A driven shaft pulls two chains that draw 3.4 t cassettes across a crane's deck, with 15 kN of chain pull and 1,220 N m at peak. From the mid-plane between the chains, their centres lie at ±160 mm; each sprocket has a 60 mm keyed bore, a hub 100 mm long and its 18.5 mm wide teeth at the hub's inner end. Bearings of 50 mm bore sit between 313 and 365 mm on both sides, and beyond one of them a gearmotor's 50 mm keyed hollow shaft runs from 385 to 565 mm, its last 15 mm an end wall with a hole for an M20 bolt; a pin 190 mm from the shaft's axis, gripped about 408 mm out, keeps the gearmotor from turning. The hall is dusty, and 20 are needed a year.

The chains' bending peaks at the sprockets. Each takes 7.5 kN at 172 mm from its bearing's centre, so 1.29 kN m on a 60 mm seat gives 61 MPa. The peak torque in the 50 mm end gives 50 MPa of shear. The gearmotor's pin pushes back with 1,220 / 0.19 = 6.4 kN, 76 mm outside the bearing's centre, which adds about 40 MPa of bending there. C45 carries all this with room for the keyways.

I turn the shaft from 65 mm bright bar and leave the middle as bought. Its ends form shoulders at ±150.75 mm, which set the teeth on the chain lines. The 60 mm seats run out to 260 mm, and the ends are 50 mm for the bearings and the gearmotor. Diameters only fall toward the ends, so every part slides on from outside. The seats are ground 0.03 mm under size.

Each sprocket has an 18 mm keyway and the drive end a 14 mm one. The tip stops at 550 mm, against the hollow shaft's end wall, and an M20 thread there clamps the gearmotor on.

The model, in CadQuery:

```python
"""Pull shaft."""

import cadquery as cq

SIDES = (-1, 1)
PITCH = {5: 0.8, 6: 1, 8: 1.25, 10: 1.5, 12: 1.75, 14: 2, 16: 2, 20: 2.5}
KEYS = {50: (14, 9, 5.5), 60: (18, 11, 7), 80: (22, 14, 9)}  # DIN 6885 by shaft: width, height, depth
SLIP = 0.03  # comes off a shaft that slides into its bore
HOLLOW_END = 15
END_THREAD = 35  # depth of M20 in a shaft's end
TOOTH_W = 18.5
SPROCKET_L = 100
SPROCKET_BORE = 60
SHAFT_D = 50
CHAIN_Y = 160
SHAFT_SHOULDER, SHAFT_STEP, SHAFT_END, SPROCKET_KEY, PULL_KEY = CHAIN_Y - TOOTH_W / 2, 260, 368, 90, 125
PULL_CASE_Y = 475
PULL_CASE_W = 180
SHAFT_TIP = PULL_CASE_Y + PULL_CASE_W / 2 - HOLLOW_END  # its bolt clamps the hollow shaft's end wall on it


def turned(profile):
    """A body of revolution about z from its (radius, z) outline."""
    return cq.Workplane("XZ").polyline(profile).close().revolve(360, (0, 0), (0, 1))


def stepped(start, *steps, lead=1):
    """The outside of a shaft from z = start through (diameter, to z), with a lead-in at every outer corner."""
    points, sizes = [], [0, *(d for d, _ in steps), 0]
    for k, (d, end) in enumerate(steps):
        points += [(d / 2 - lead, start), (d / 2, start + lead)] if d > sizes[k] + 2 * lead else [(d / 2, start)]
        points += [(d / 2, end - lead), (d / 2 - lead, end)] if d > sizes[k + 2] + 2 * lead else [(d / 2, end)]
        start = end
    return points


SHAFT_BAR = 65  # bright bar, left as it is between the sprockets
SHAFT_STEPS = ((SHAFT_D - SLIP, -SHAFT_STEP), (SPROCKET_BORE - SLIP, -SHAFT_SHOULDER), (SHAFT_BAR, SHAFT_SHOULDER), (SPROCKET_BORE - SLIP, SHAFT_STEP))
PULL_SHAFT = stepped(-SHAFT_END, *SHAFT_STEPS, (SHAFT_D - SLIP, SHAFT_TIP))
IDLER_KEYWAYS = [(SPROCKET_BORE, s * (SHAFT_SHOULDER + SPROCKET_L / 2), SPROCKET_KEY) for s in SIDES]
PULL_KEYWAYS = [*IDLER_KEYWAYS, (SHAFT_D, SHAFT_TIP - PULL_KEY / 2 - 15, PULL_KEY)]

part = turned([(0, -SHAFT_END), *PULL_SHAFT, (0, SHAFT_TIP)])

for d, z, length in PULL_KEYWAYS:
    width, _, depth = KEYS[d]
    keyway = cq.Workplane("YZ", origin=(d / 2 - depth, 0, z)).slot2D(length, width, 90).extrude(depth)
    part = part.cut(keyway)

tip = cq.Workplane("XY", origin=(0, 0, SHAFT_TIP))
part = part.cut(tip.circle(20 / 2).extrude(-END_THREAD))
part = part.cut(tip.circle((20 - PITCH[20]) / 2).extrude(-(END_THREAD + 3 * PITCH[20])))

result = part
```
